Small electronic boxes of up to 220 g are screwed to the steel inside a vehicle's closed bay, and nobody can hold a nut on the far side. Each box has a 5 mm foot with two M5 screws 116 mm apart; four of the boxes stand on a 3 mm wall with 5.5 mm holes, with this part behind it, and the fifth stands on the hull's bottom, which must not be pierced, with this part between. The bay shakes and can be damp, and 500 pieces a year are needed.

What is wanted is two captive threads at a fixed pitch. One strip with both threads is placed once, and its holes hold the pitch, where two loose weld nuts would each need locating.

I cut it by laser from 6 mm S235, 132 x 16 mm with 3 mm corners, and tap M5 at 58 mm either side of the middle. Mild steel welds directly to the wall or bottom and is coated with it. Six millimetres give seven turns of M5, ample for a 220 g box.

The thickness also settles the place on the hull's bottom. A 10 mm screw through the 5 mm foot enters 5 mm and stops 1 mm short of the skin, so the hull stays tight. Behind the wall a longer screw may pass right through.

CAD program (CadQuery, mm):

```python
"""Nut strip. Behind the 3 mm wall, or on the hull's bottom, for the two screws of a small electronic box."""

import cadquery as cq

SIDES = (-1, 1)
UNIT_HOLE = 58
NUT_STRIP = (2 * UNIT_HOLE + 16, 16, 6)


def plate(length, width, thickness, holes=(), radius=3):
    """A flat piece about the z axis. holes: (points, diameter)."""
    part = (
        cq.Workplane("XY")
        .box(length, width, thickness, centered=(True, True, False))
        .edges("|Z")
        .fillet(radius)
    )
    for points, diameter in holes:
        part = part.cut(
            cq.Workplane("XY").pushPoints(points).circle(diameter / 2).extrude(thickness)
        )
    return part


result = plate(*NUT_STRIP, [([(s * UNIT_HOLE, 0) for s in SIDES], 5)])
```
